- Closes the opening in a robot's face in front of a distance sensor that works at 940 nm infrared. It should look dark from outside.
- Datum: centre of the opening, on the back of the face plate.
- Opening: 9.8 mm wide and 6 mm high with round ends, through a plate 1.8 mm thick.
- Behind it: the sensor's front is 2.4 mm from the plate. Two posts, 4.2 mm across, stand 7 mm above and below the centre.
- Load: a child's finger, about 10 N, pushing inward.
- Indoors, dry, 10 to 35 °C.
- 20,000 a year, one to a robot.

Polycarbonate can be dyed dark and still pass infrared, and it does not shatter under a finger. The transmission of the chosen grade at 940 nm has to be measured.

The window is a stepped plug. The front step is 9.6 × 5.8 mm, which leaves 0.1 mm all round in the opening. It is 1.2 mm high in a 1.8 mm plate, so its face lies 0.6 mm back from scratches. The flange behind is 12.2 × 8.4 mm and 1.2 mm thick. That leaves 1.2 mm to the sensor and 0.7 mm to each post.

The flange is bonded to the back of the plate over about 36 mm². A push of 10 N puts 10 / 36 = 0.28 MPa on the bond, which alone carries it. Moulding gives both optical faces their polish from the cavity, and the gate goes into the flange, where the plate hides it.

The part in CadQuery (millimetres):

```python
"""Depth window. Its flange lies on the back of the face at z = 0."""

import cadquery as cq

WINDOW = (9.8, 6)

length, width = WINDOW
flange = cq.Workplane("XY").slot2D(length + 2.4, width + 2.4).extrude(-1.2)
pane = cq.Workplane("XY").slot2D(length - 0.2, width - 0.2).extrude(1.2)

result = flange.union(pane)
```
